Design the spindle that holds and turns an outer bit in a wood drilling head. Everything is measured from the nose.

The bit screws in with an M10 x 1.5 shank, 12 mm of thread. A lip seal for a 16 mm shaft sits from 26 to 33 mm. Then come, all with a 12 mm bore (12.2 mm in the spacers): a ball bearing from 35 to 43, a spacer to 54, a second bearing to 62, a spacer to 66 and the driving pinion to 78 mm, with a 4 x 4 x 10 mm key. A DIN 471 circlip behind the pinion holds the stack together. The housing's floor is at 82 mm and must not be touched. To change a bit, a bar in the head's centre spindle holds this one too, through the gears.

Thrust is 400 N into the head and 200 N out of it on the return stroke. If the bit jams, torque reaches 15 N m. Speeds go up to 5,000 rpm, in dust. We make 600 a year.

Thrust enters the bearings at a shoulder 35 mm from the nose, where the shaft steps from 16 to 12 mm. On the return stroke the circlip, in a groove at 78 mm, holds the stack. The shaft ends at 81 mm, 1 mm clear of the floor.

The worst load is a jam. The keyseat leaves 9.5 mm of the 12 mm shaft, and a 9.5 mm circle alone carries 15 N m at 89 MPa. 42CrMo4 bears that easily. It is turned, induction-hardened behind the thread so that the seal's lip doesn't wear it, and ground. The 12.01 mm seat is a light press for the bearings and the pinion. A small relief under the shoulder lets the grinding wheel run out.

The corners of the keyseat's floor have a 0.12 mm radius, and may have 0.16 mm at most. A standard key's edges are broken by only 0.16 to 0.25 mm, so on a 0.5 mm radius like the relief's the key would stand up to 0.34 mm too high and could jam in the pinion.

The nose has 16 mm of M10 thread, more than the shank needs, with 3 mm of wall round it.

CAD program (CadQuery, mm):

```python
"""Outer spindle."""

from math import radians, tan
import cadquery as cq

BEARING_FIT = 0.01
EDGE = 0.5
RELIEF_W, RELIEF_DEEP = 2, 0.2  # run-out for the grinding wheel
ROOT_R = 0.5  # inside corners of the relief
KEYSEAT_R = 0.12  # at most 0.16, or the key rides up on the corners
PITCH, TAP_DRILL = {6: 1, 8: 1.25, 10: 1.5}, {6: 5, 8: 6.8, 10: 8.5}
SPINDLE_BEARING_BORE = 12
PINION_CLIP_GROOVE_D, PINION_CLIP_GROOVE_W = 11.5, 1.1
PINION_KEY_W, PINION_KEY_L, PINION_KEY_IN_SHAFT = 4, 10, 2.5
FLOOR = 57  # from the housing's front face, like each _Z; 13 mm deeper than the floor behind this spindle
PINION_W = 12
IDLER_L = 28
REAR_WASHER_W = 1  # between that deeper floor and the idler, the gear that drives the pinion
WHEEL_Z = REAR_WASHER_W - FLOOR
PINION_Z = WHEEL_Z + IDLER_L - PINION_W
SHOULDER_Z = 3
NOSE_D, NOSE_Z = 16, 38
BIT_THREAD, BIT_THREAD_L = 10, 16  # for boring bits with an M10 x 1.5 shank
OUTER_SHOULDER, OUTER_GROOVE, OUTER_L = NOSE_Z - SHOULDER_Z, NOSE_Z - PINION_Z, 81
PINION_KEY_AT = OUTER_GROOVE - PINION_W / 2


def turned(*outline):
    """Revolves an outline of (diameter, z) about the z axis."""
    return (
        cq.Workplane("XZ")
        .polyline([(d / 2, z) for d, z in outline])
        .close()
        .revolve(360, (0, 0, 0), (0, 1, 0))
    )


def groove(d0, d1, z, width):
    """The ring between two diameters, from z on."""
    return turned((d0, z), (d1, z), (d1, z + width), (d0, z + width))


def relief(d, z, way):
    """Undercuts a ground diameter, above (1) or below (-1) the shoulder at z."""
    return (
        cq.Workplane("XZ")
        .moveTo(d / 2 - RELIEF_DEEP + RELIEF_W / 2, z + way * RELIEF_W / 2)
        .rect(RELIEF_W - 2 * ROOT_R, RELIEF_W - 2 * ROOT_R)
        .offset2D(ROOT_R)
        .revolve(360, (0, 0, 0), (0, 1, 0))
    )


def drilled_depth(thread, length):
    return length + 1.6 * PITCH[thread]


def drill_point(d, angle=140):
    return d / 2 / tan(radians(angle / 2))


def tapped_hole(thread, length):
    """A blind thread down from the origin, with its tap drill."""
    drill, depth = TAP_DRILL[thread], drilled_depth(thread, length)
    return turned(
        (0, 0), (thread, 0), (thread, -length), (drill, -length), (drill, -depth), (0, -depth - drill_point(drill))
    )


def keyseat(shaft_d, z):
    """The pinion key's seat, on the shaft's +x side."""
    floor = cq.Plane(origin=(shaft_d / 2 - PINION_KEY_IN_SHAFT, 0, z), xDir=(0, 0, 1), normal=(1, 0, 0))
    return (
        cq.Workplane(floor)
        .slot2D(PINION_KEY_L, PINION_KEY_W)
        .extrude(PINION_KEY_W)
        .faces("<X")
        .edges()
        .fillet(KEYSEAT_R)
    )


seat_d = SPINDLE_BEARING_BORE + BEARING_FIT
spindle = (
    turned((0, 0), (NOSE_D, 0), (NOSE_D, -OUTER_SHOULDER), (seat_d, -OUTER_SHOULDER), (seat_d, -OUTER_L), (0, -OUTER_L))
    .faces("<Z or >Z")
    .edges()
    .chamfer(EDGE)
    .cut(relief(SPINDLE_BEARING_BORE, -OUTER_SHOULDER, -1))
    .cut(groove(seat_d, PINION_CLIP_GROOVE_D, -OUTER_GROOVE, -PINION_CLIP_GROOVE_W))
    .cut(tapped_hole(BIT_THREAD, BIT_THREAD_L))
    .cut(keyseat(SPINDLE_BEARING_BORE, -PINION_KEY_AT))
)

result = spindle
```
